- Job: the shelf in a robot's torso on which the battery slides in from behind and rests.
- Datum: underside of the torso's base, z up; y runs to the back, x = 0 in the middle.
- Battery: 5.2 kg, 140 mm wide, 154 mm deep; its underside lies at z 80 and it reaches from y −1 to 153.
- Side plates: inner faces at x ±71, 8 mm thick, reachable from outside. The shelf also ties them together.
- Behind: a cover plate whose inner face is y 150. In front: a computer, back to y −12.
- Below: the waist motor, 85 mm across around x = 0, y = 0, whose lid lies at z 70; behind it a power board whose leads and plugs rise to z 68.
- The robot walks and may be caught in a fall; take ten times the battery's weight.
- Indoors. 60 a year.

Ten times 5.2 kg is 510 N, shared by four screws, so strength isn't what sets the thickness. The edges do: the side plates are screwed into them, and an M4 thread in an 8 mm edge keeps 2 mm of metal on each face. So this is a flat 8 mm plate of 6061, laser-cut to 142 × 158 mm, with four edge holes drilled and tapped afterwards.

Two windows of 110 × 60 mm take out about 285 g of 485. The 16 mm rims that they leave at the sides hold the blind threads, about 9 mm deep, and carry the pack along both edges. A 10 mm bar between the windows supports its middle.

The plate ends flush with the torso's back at y 150, and at y −8 in front, 4 mm short of the computer. Its underside, at z 72, clears the waist motor's lid by 2 mm, so the plate can't grow much thicker downward.

The part in CadQuery (millimetres):

```python
"""Battery tray."""

import cadquery as cq

PITCH = 0.7
THREAD = 4
SCREW_LENGTH = 16
TORSO_IN = 71
TORSO_WALL = 8
TORSO_BACK = 150
TRAY_Z = 72
TRAY_Y = -8
TRAY_T = 8
TRAY_SCREW_Y = (5, 122)


def make_battery_tray():
    tray = (
        cq.Workplane("XY", origin=(0, TRAY_Y, TRAY_Z))
        .box(2 * TORSO_IN, TORSO_BACK - TRAY_Y, TRAY_T, centered=(True, False, False))
    )

    windows = (
        cq.Workplane("XY", origin=(0, 0, TRAY_Z))
        .pushPoints([(0, (y0 + y1) / 2) for y0, y1 in ((6, 66), (76, 136))])
        .rect(110, 60)
        .extrude(TRAY_T)
        .edges("|Z")
        .fillet(8.5)
    )
    tray = tray.cut(windows)

    # Tapped holes in both sides, each with a narrower pilot below the thread
    thread_depth = SCREW_LENGTH - TORSO_WALL + 1.5 * PITCH
    pilot_depth = thread_depth + 1.6 * PITCH
    places = [(y, TRAY_Z + TRAY_T / 2) for y in TRAY_SCREW_Y]
    for s in (1, -1):
        for d, depth in ((THREAD, thread_depth), (THREAD - PITCH, pilot_depth)):
            hole = (
                cq.Workplane("YZ", origin=(s * TORSO_IN, 0, 0))
                .pushPoints(places)
                .circle(d / 2)
                .extrude(-s * depth)
            )
            tray = tray.cut(hole)
    return tray


result = make_battery_tray()
```
